Design the insulating housing on a battery unit's floor that receives the connector below. Heights are from the floor's underside, lengths from the connector's middle.

- The floor is 1.5 mm thick, with a 34 × 128 mm window. M4 collars, 5.5 mm across, stand at ±72 mm, one of them 27 mm aside.
- A 28 × 88 mm shroud rises to 33 mm, up to 1.5 mm off centre. Its walls leave 22.4 × 82.4 mm inside, where 15.2 mm sleeves rise to 31 mm at ±30 mm.
- Screw heads, 12 mm across, at ±56 mm shift with it.
- Pins, 7 mm across, stand at ±30 mm. Each has a 13 mm hexagon from 32 to 40 mm and an 11 mm tail to 55.5 mm, bolted with 9 N m. One may be a rod whose collar rests at 54.5 mm.
- A fuse reaches from one tail to an M6 bolt at 130 mm.
- A 14 × 30 mm signal insert sits centrally.
- 634 V; a 12 mm finger must not pass beside a pin.
- 24,000 yearly.

The housing insulates, guides and takes bolt torque, so I mould it in flame retardant nylon with 30% glass.

A cup with 2.5 mm walls receives the shroud. Its mouth is 32 mm wide, and a shroud 1.5 mm off centre reaches 14 + 1.5 = 15.5 mm, inside the 16 mm half width. Further in, the cup guides it with about 0.5 mm of play. The wells round the pins leave 0.7 mm beside the sleeves, so the shroud does the centring.

A well is at most 16.6 mm wide beyond its lead-in. That leaves (16.6 − 7)/2 = 4.8 mm beside the pin, too little for a finger.

Each hexagon sits in a seat 13.6 mm wide at its mouth and 8 mm deep, which stops the pin turning under the bolt. The stems end at 54.5 mm, 1 mm below the tails, so the bolts clamp metal only.

A hollow pillar carries the fuse's far end on a heat-set insert. Two screens part the signal wires from the bolts. One ear has a round seat and the other a slot, which allows for shrinkage.

The part in FreeCAD (millimetres):

```python
"""Plug housing. A cup over the floor's window, in which each pin floats in a deep hexagon seat. Two screens wall the signal wires off from the bolts; the pillar carries a module's fuse."""

import math
import FreeCAD as App
import Part
from FreeCAD import Vector

SIDES = (1, -1)
CLEAR = {3: 3.4, 4: 4.5, 5: 5.5, 6: 6.6, 16: 17.5}  # ISO 273 clearance holes
T = 1.5
FRAME_T = 2
RAIL_T = 3
COLLAR_HS = {T: {4: 1.5, 5: 1.5, 6: 1.8}, FRAME_T: {4: 1.7, 5: 2}, RAIL_T: {6: 2.6}}  # by sheet and thread, as high as the hole's metal gives
WALL = 2.5
ROOT_R = 0.7
SEAT_BOSS = 14
SEAT_DEPTH = 12.5
INSERT_HOLE = 8.2
INSERT_FLANGE_T = 1
CONTACT_Y = 30
BAR_T = 3
FUSE_PITCH, INSULATOR_H = 100, 40
SUPPORT_RAIL_H = 12.5
SUPPORT_Z = T + SUPPORT_RAIL_H
LIVE_Z = SUPPORT_Z + T + INSULATOR_H  # the top of the pins' tails
SHROUD_W = 28
SHROUD_L = 88
SHROUD_H = 33
SHROUD_R = 7
SHROUD_PLAY = 0.4
FLOAT = 1.5
FLOAT_Y = 56
PLUG_W = SHROUD_W + 14
HOUSING_R = 8
SHROUD_DRAFT = 0.5
SHROUD_LEAD = 2
CONTACT_D = 11
CONTACT_FLATS = 13
CONTACT_PLAY = 0.3
STEM_D, WELL_D, WELL_BORE, WELL_LEAD, SCREEN_W, SCREEN_Y, SCREEN_T = 16, 20, 16.6, 0.8, 24, 17.5, 2
EAR_D, EAR_W, COLLAR_SEAT_D, COLLAR_SEAT_H, EAR_SLOT = 11, 14, 6, COLLAR_HS[T][4] + 0.3, 1
PLUG_EAR_X, PLUG_EAR_Y, EAR_TOP, PLUG_ROOF = -27, 72, 6.2, SHROUD_H + 1
PILLAR_Y, PILLAR_D, PILLAR_TOP = CONTACT_Y + FUSE_PITCH, 20, LIVE_Z - INSERT_FLANGE_T
PIN_COLLAR_Z = 32
PIN_COLLAR_H = 8
PIN_PROUD = 1
PIN_SEAT, STEM_TOP = PIN_COLLAR_Z + PIN_COLLAR_H, LIVE_Z - PIN_PROUD
SHOULDER_HEAD_D = 12
SIGNAL_W = 10
SIGNAL_L = 26
HOOD_W = SIGNAL_W + 4
HOOD_L = SIGNAL_L + 4


def outline(points, r=0):
    """A closed wire through the points, with corners of radius r."""
    if not r:
        return Part.makePolygon(points + points[:1])
    arcs = []
    for before, p, after in zip(points[-1:] + points[:-1], points, points[1:] + points[:1]):
        a, b = (before - p).normalize(), (after - p).normalize()
        half = a.getAngle(b) / 2
        reach = r / math.tan(half)
        middle = p + (a + b).normalize() * (r / math.sin(half) - r)
        arcs.append(Part.Arc(p + a * reach, middle, p + b * reach))
    edges = []
    for arc, following in zip(arcs, arcs[1:] + arcs[:1]):
        edges += [arc.toShape(), Part.LineSegment(arc.EndPoint, following.StartPoint).toShape()]
    return Part.Wire(edges)


def rect(u0, u1, v0, v1, r=0):
    """A rectangle between its edges, with corners of radius r."""
    return outline([Vector(u0, v0, 0), Vector(u1, v0, 0), Vector(u1, v1, 0), Vector(u0, v1, 0)], r)


def oblong(w, h, r=0, u=0, v=0):
    """A rectangle about its middle, with corners of radius r."""
    return rect(u - w / 2, u + w / 2, v - h / 2, v + h / 2, r)


def slot(d, length, u, v):
    """A slot along Y, its end centres length apart."""
    r, v0, v1 = d / 2, v - length / 2, v + length / 2
    return Part.Wire([
        Part.Arc(Vector(u + r, v1, 0), Vector(u, v1 + r, 0), Vector(u - r, v1, 0)).toShape(),
        Part.LineSegment(Vector(u - r, v1, 0), Vector(u - r, v0, 0)).toShape(),
        Part.Arc(Vector(u - r, v0, 0), Vector(u, v0 - r, 0), Vector(u + r, v0, 0)).toShape(),
        Part.LineSegment(Vector(u + r, v0, 0), Vector(u + r, v1, 0)).toShape(),
    ])


def hexagon(flats, r=0, u=0, v=0):
    corner = flats / 2 / math.cos(math.radians(30))
    angles = [math.radians(60 * i) for i in range(6)]
    return outline([Vector(u + corner * math.cos(a), v + corner * math.sin(a), 0) for a in angles], r)


def pad(a, b, wire):
    """Extrudes a wire's face along Z from a to b."""
    return Part.Face(wire.translated(Vector(0, 0, a))).extrude(Vector(0, 0, b - a))


def taper(*levels):
    """A drafted body through (height, wire) levels."""
    return Part.makeLoft([wire.translated(Vector(0, 0, z)) for z, wire in levels], True, True)


def turned(*profile, at):
    """Revolves a (diameter, height) profile about Z, at each place."""
    section = Part.Face(outline([Vector(d / 2, 0, z) for d, z in profile]))
    body = section.revolve(Vector(0, 0, 0), Vector(0, 0, 1), 360)
    return [body.translated(Vector(u, v, 0)) for u, v in at]


def holes(a, b, d, places):
    return [Part.makeCylinder(d / 2, b - a, Vector(u, v, a)) for u, v in places]


def blend(shape, z, r, rim=False):
    """Rounds the inside corners where walls and bosses stand on the faces at that height, and with rim also those round the faces."""
    faces = [f for f in shape.Faces if f.BoundBox.ZLength < 0.01 and abs(f.BoundBox.ZMin - z) < 0.01]
    edges = [e for f in faces for w in f.Wires if rim or not w.isSame(f.OuterWire) for e in w.Edges]
    return shape.makeFillet(r, edges)


CONTACTS = [(0, s * CONTACT_Y) for s in SIDES]
FLOAT_SCREWS = [(0, s * FLOAT_Y) for s in SIDES]
PLUG_EARS = [(PLUG_EAR_X, PLUG_EAR_Y), (0, -PLUG_EAR_Y)]


def shroud(grow):
    """The outline of the connector's shroud, larger all round by grow."""
    return oblong(SHROUD_W + 2 * grow, SHROUD_L + 2 * grow, SHROUD_R + grow)


def ear_holes(sheet, top, ears):
    """Two ears are located on a sheet's collars, one in a round seat and the other in a slot."""
    round_ear, slot_ear = ears
    tools = []
    for d, z in ((CLEAR[4], top), (COLLAR_SEAT_D, sheet + COLLAR_SEAT_H)):
        tools += holes(sheet, z, d, [round_ear])
        tools.append(pad(sheet, z, slot(d, EAR_SLOT, *slot_ear)))
    return tools


flange, roof, play, collar, back = T + WALL, PLUG_ROOF + WALL, SHROUD_PLAY, PIN_COLLAR_Z, STEM_TOP
bore, flats, floor, pillar = CONTACT_D + 2 * CONTACT_PLAY, CONTACT_FLATS + 2 * CONTACT_PLAY, PILLAR_TOP - SEAT_DEPTH, [(0, PILLAR_Y)]

housing = pad(T, flange, rect(-PLUG_W / 2, PLUG_W / 2, -PLUG_EAR_Y - EAR_W / 2, PILLAR_Y + EAR_W, HOUSING_R))
housing = housing.fuse(pad(T, flange, oblong(-2 * PLUG_EAR_X, 2 * EAR_W, 6, -EAR_W / 2, PLUG_EAR_Y))).removeSplitter()
housing = housing.fuse(taper((flange, shroud(play + WALL)), (roof, shroud(play + WALL - SHROUD_DRAFT)))).removeSplitter()
housing = housing.cut(taper((T, shroud(SHROUD_LEAD)), (T + SHROUD_LEAD, shroud(play)), (PLUG_ROOF, shroud(play - SHROUD_DRAFT))))

bosses = turned((0, flange), (WELL_D, flange), (WELL_D + 0.8, PLUG_ROOF), (STEM_D + 0.5, PLUG_ROOF), (STEM_D + 0.5, roof), (STEM_D, back), (0, back), at=CONTACTS)
for p in CONTACTS:
    bosses.append(taper((roof, hexagon(flats + 2 * WALL + 0.2, WALL, *p)), (PIN_SEAT + WALL, hexagon(flats + 2 * WALL, WALL, *p))))
bosses += turned((0, flange), (PILLAR_D, flange), (SEAT_BOSS, PILLAR_TOP), (0, PILLAR_TOP), at=pillar)
for s in SIDES:
    bosses.append(taper((roof, oblong(SCREEN_W + 0.6, SCREEN_T + 0.3, 0, 0, s * SCREEN_Y)), (LIVE_Z + 3 * BAR_T, oblong(SCREEN_W, SCREEN_T - 0.3, 0, 0, s * SCREEN_Y))))
for boss in bosses:
    housing = housing.fuse(boss).removeSplitter()
for z in (flange, PLUG_ROOF, roof, PIN_SEAT + WALL):
    housing = blend(housing, z, ROOT_R, rim=z == PLUG_ROOF)

hollows = turned((0, flange), (WELL_BORE + 2 * WELL_LEAD, flange), (WELL_BORE, flange + WELL_LEAD), (WELL_BORE - 0.6, collar), (bore, collar), (bore, PIN_SEAT), (bore + 0.6, back), (0, back),
                 at=CONTACTS)
for p in CONTACTS:
    hollows.append(taper((collar, hexagon(flats, 0, *p)), (PIN_SEAT, hexagon(flats - 0.15, 0, *p))))
hollows += turned((0, T), (PILLAR_D - 2 * WALL, T), (SEAT_BOSS - WALL - 1, floor - WALL), (0, floor - WALL), at=pillar)
hollows += holes(floor, PILLAR_TOP, INSERT_HOLE, pillar)
for hollow in hollows:
    housing = housing.cut(hollow)
for z in (floor, floor - WALL):
    housing = blend(housing, z, ROOT_R, rim=True)

for ear in turned((0, flange), (EAR_D, flange), (EAR_D - 0.2, EAR_TOP), (0, EAR_TOP), at=PLUG_EARS):
    housing = housing.fuse(ear)
for hole in ear_holes(T, EAR_TOP, PLUG_EARS):
    housing = housing.cut(hole)
for hole in holes(T, flange, SHOULDER_HEAD_D + 2 * FLOAT, FLOAT_SCREWS):  # room for the shoulder screws below
    housing = housing.cut(hole)
housing = housing.cut(pad(PLUG_ROOF, roof, oblong(HOOD_W + 0.2, HOOD_L + 0.2)))

result = housing.removeSplitter()
Part.show(result)
```
